Under the rear frame of a spray drone run motor leads and hoses. This part shields them from splashes. Datum: the frame's underside at its inner end; x outward, y across, z up, in mm.
- Frame outline: y ±180 from x 0 to 78; then side faces through (114, ±152), facing 79° from x; end face at x 164.
- Downward-facing M4 threads at (20, ±112) and (140, ±78).
- Screws of another cover are driven from below at (20, ±145) and (120, ±120.5), and must stay reachable.
- A status lamp slides down into the end wall, which leans 8°. It needs an opening 60 wide and 20 deep from the rim, and its groove is 2.4 wide.
- A battery slides upright 7 mm inboard of x 0.
- Hosing from below, sun; water that gets in must leave.
- 1,000 a year.

This is a light tray with no load but its own weight and the hose, out in the sun, so I mould it in black ASA. The wall is 2.2 mm, which slides into the lamp's 2.4 mm groove.

The tray follows the frame's outline and is 46 mm deep. Its sides lean in by 8° toward the bottom. That releases it from the mould and keeps it away from the battery.

Four hollow posts reach up to the frame. Each screw sits at the top of its well on a 2.2 mm floor, so a short M4 screw does and the tray isn't squeezed over its depth. Four 10 mm holes in the bottom let a driver reach the other cover's screws. Two 4 mm holes drain what gets in. The lamp's notch is open at the rim, so the lamp goes in before the tray is screwed up.

CAD program (build123d, mm):

```python
"""Tail belly cover."""

from math import cos, radians, sin, tan
from build123d import *

RAIL_Y = 190
RAIL_W = 20
RAIL_IN = RAIL_Y - RAIL_W / 2
BAY, DECK_Z = 212, 656  # the frame's inner end and its top plate, from the drone's middle and the ground
STEP_X = 78
TOWER_D = 15
TAIL_TOWERS = [(20, 145), (120, 120.5)]
BELLY_TOWERS = [(20, 112), (140, 78)]
CLEAR = {3: 3.4, 4: 4.5, 5: 5.5}  # clearance holes, ISO 273 medium
COVER_WALL = 2.2
BELLY_H = 46
BELLY_DRAIN = (28, 78)
LAMP_W, LAMP_H, LAMP_X = 60, 20, 164
END_PIN = (443, 0, 620)
END_RISE = 8
SIDE_PIN = (340, 223, 615)
SIDE_RISE = 0.5
SWEEP = 11
ROOT_BACK = -72
CUT = Mode.SUBTRACT
ORIGIN = [(0, 0)]
ALONG_X = Plane.YZ  # sketch in y, z
SIDES = (1, -1)


def slope(angle):
    return tan(radians(angle))


def polar(r, angle):
    return r * cos(radians(angle)), r * sin(radians(angle))


def both(half):
    """Points on the +y side, followed by their mirror images."""
    return [*half, *((x, -y) for x, y in reversed(half))]


def shrunk(points, by):
    """The polygon with every side moved inward."""
    corners = [Vector(p) for p in points]
    sides = [(b - a).normalized() for a, b in zip(corners, corners[1:] + corners[:1])]
    sense = 1 if sum(a.cross(b).Z for a, b in zip(corners, corners[1:] + corners[:1])) > 0 else -1
    inward = [Vector(-s.Y, s.X) * sense for s in sides]
    moved = [c + (inward[k - 1] + inward[k]) * (by / (1 + inward[k - 1].dot(inward[k]))) for k, c in enumerate(corners)]
    return [(p.X, p.Y) for p in moved]


def outline(points, r=0, on=Plane.XY):
    with BuildSketch(on) as sketch:
        Polygon(*points, align=None)
        if r:
            fillet(sketch.vertices(), r)
    return sketch.sketch


def slab(points, z0, z1, draft=0, r=0, on=Plane.XY, mode=Mode.ADD):
    """Extrudes an outline with corners r from z0 to z1; it narrows on the way by the draft."""
    start = outline(points, r, on.offset(z0))
    if not draft:
        return extrude(start, z1 - z0, dir=on.z_dir, mode=mode)
    return loft([start, outline(shrunk(points, abs(z1 - z0) * slope(draft)), r, on.offset(z1))], ruled=True, mode=mode)


def turned(profile, places=ORIGIN, on=Plane.XY, mode=Mode.ADD):
    """Revolves a profile of (radius, height) at each place."""
    with BuildPart() as round_part:
        revolve(outline(profile, on=Plane.XZ), Axis.Z)
    return add([on.location * Pos(place) * round_part.part for place in places], mode=mode)


def post(d, z0, z1, places=ORIGIN, draft=0, on=Plane.XY, mode=Mode.ADD):
    return turned([(0, z0), (d / 2, z0), (d / 2 - abs(z1 - z0) * slope(draft), z1), (0, z1)], places, on, mode)


def bore(d, z0, z1, places=ORIGIN, draft=0, on=Plane.XY):
    return post(d, z0, z1, places, draft, on, CUT)


def facet(at, bearing, rise):
    """The plane through a point whose normal has that bearing from +x and that rise."""
    return Plane(at, z_dir=(*polar(cos(radians(rise)), bearing), sin(radians(rise))))


def hewn(facets, inset=0, r=0):
    """The body inside the facets (point, bearing, rise) and their mirror images in y, with its edges rounded."""
    with BuildPart() as body:
        Box(1000, 1000, 1000)
        for (x, y, z), bearing, rise in facets:
            for side in SIDES if bearing % 180 else (1,):
                split(bisect_by=facet((x, side * y, z), side * bearing, rise).offset(-max(r, inset)), keep=Keep.BOTTOM)
        if r > inset:
            offset(amount=r - inset, kind=Kind.ARC)
    return body.part


def spot(place, x=0, y=0, z=0):
    return (place * Pos(x, y, z)).position


TAIL = Pos(BAY, 0, DECK_Z)


def side_arm(end, side):
    x, y, z = SIDE_PIN
    return Pos(end * x, side * y, z) * Rot(0, 0, side * (90 - end * SWEEP)) * Rot(0, -SIDE_RISE, 0)


TAIL_ARM = Pos(END_PIN) * Rot(0, -END_RISE, 0)
ARMS = [Rot(0, 0, 180) * TAIL_ARM, side_arm(-1, -1), side_arm(1, -1), TAIL_ARM, side_arm(1, 1), side_arm(-1, 1)]
SIDE_PAD = spot(TAIL.inverse() * ARMS[4], ROOT_BACK)
BELLY_END = ((LAMP_X, 0, 0), 0, -8)


def belly_form(inset):
    shared = [((0, 0, 20), 0, 90), ((0, 0, -BELLY_H), 0, -90), ((0, 0, 0), 180, -8)]
    return [hewn([*shared, ((0, RAIL_IN, 0), 90, -8), ((0, RAIL_IN - 4, -30), 90, -45), ((STEP_X, 0, 0), 0, -8)], inset, 6),
            hewn([*shared, ((SIDE_PAD.X, SIDE_PAD.Y, 0), 90 - SWEEP, -8), BELLY_END, ((40, 0, 0), 180, -8)], inset, 6)]


def belly_cover(towers):
    """Splash guard under the frame, with four screw wells and a hole under each screw of the other cover."""
    with BuildPart() as tray:
        add(belly_form(0))
        add(belly_form(COVER_WALL), mode=CUT)
        split(bisect_by=Plane.XY, keep=Keep.BOTTOM)
        post(TOWER_D, 1 - BELLY_H, 0, both(BELLY_TOWERS), 1)
        bore(TOWER_D - 4, -BELLY_H, -COVER_WALL, both(BELLY_TOWERS), 1)
        bore(CLEAR[4], -COVER_WALL, 0, both(BELLY_TOWERS))
        bore(10, -BELLY_H, 3 - BELLY_H, both(towers))
    return tray.part


def notch(width, height, x0, x1, flare=1):
    """Opens a cover's rim, with drafted sides."""
    beyond = -1 if height > 0 else 1
    with BuildPart() as gap:
        slab([(-width / 2 - flare, beyond), (width / 2 + flare, beyond), (width / 2, height), (-width / 2, height)], x0, x1, on=ALONG_X)
    return gap.part


def lamp_notch():
    return notch(LAMP_W, -LAMP_H, LAMP_X - 10, LAMP_X + 2)


with BuildPart() as tray:
    add(belly_cover(TAIL_TOWERS))
    add(lamp_notch(), mode=CUT)
    bore(4, -BELLY_H, 3 - BELLY_H, both([BELLY_DRAIN]))  # drains

result = tray.part
```
